- The middle joint of the toggle that holds a breaker's contacts closed.
- Datum: the toggle's middle plane; everything is symmetrical about it.
- A roller with an 8.1 mm bore turns on the pin out to 4 mm from the middle.
- Two front links, 4.3 to 8.3 mm, have 8 mm bores and must be fixed to the pin.
- Two rear links, 8.5 to 11.5 mm, have 8.1 mm bores and must turn on it.
- The rear links must be kept from sliding off, and be removable.
- Load: about 12 kN along the links at the worst short circuit, shared by both sides, with a shock at each closing.
- Greased. 3,000 a year.

One diameter can do both fits, because the bores differ. At 8.03 mm the pin presses into the front links and still runs in the 8.1 mm bores of the roller and rear links.

Each side carries 6 kN across the 3.7 mm between the middles of its links. That gives 6000 x 3.7 = 22,200 N mm, and with a section modulus of 50 mm³ the bending stress is about 440 MPa. Shear is 120 MPa. That calls for a strong steel, and the roller and links also rub on the pin and hit it at every closing, so it is hardened 42CrMo4, ground for the press fit and blackened.

The pin is 28 mm long. A groove near each end, 6 mm in diameter, takes an E-clip 0.1 mm outside the rear link. The grooves lie beyond the loaded length and don't weaken it.

CAD program (FreeCAD, mm):

```python
"""Knee pin."""

import FreeCAD as App
import Part
from FreeCAD import Vector

PIN_GRIP = 0.03
KNEE_CLIPS = (-12.3, 11.6)
X = Vector(1, 0, 0)


def shaft(start, d, end, lead=0.5):
    """A turned body, chamfered at both ends."""
    body = Part.makeCylinder(d / 2, end - start, Vector(start, 0, 0), X)
    rims = [e for e in body.Edges if isinstance(e.Curve, Part.Circle)]
    return body.makeChamfer(lead, rims)


CLIPS = {3.2: (7, 0.6), 4: (9, 0.7), 5: (11, 0.7), 6: (12, 0.7), 8: (16, 1)}  # groove: outside, thickness


def clip_grooves(body, groove, *faces):
    """Grooves for E-clips that stand on these coordinates."""
    for at in faces:
        base = Vector(at - 0.025, 0, 0)
        width = CLIPS[groove][1] + 0.05
        ring = Part.makeCylinder(10, width, base, X).cut(Part.makeCylinder(groove / 2, width, base, X))
        body = body.cut(ring)
    return body


d = 8 + PIN_GRIP
half = 14
clips = KNEE_CLIPS

pin = shaft(-half, d, half)
pin = clip_grooves(pin, 6, *clips)

result = pin
Part.show(result)
```
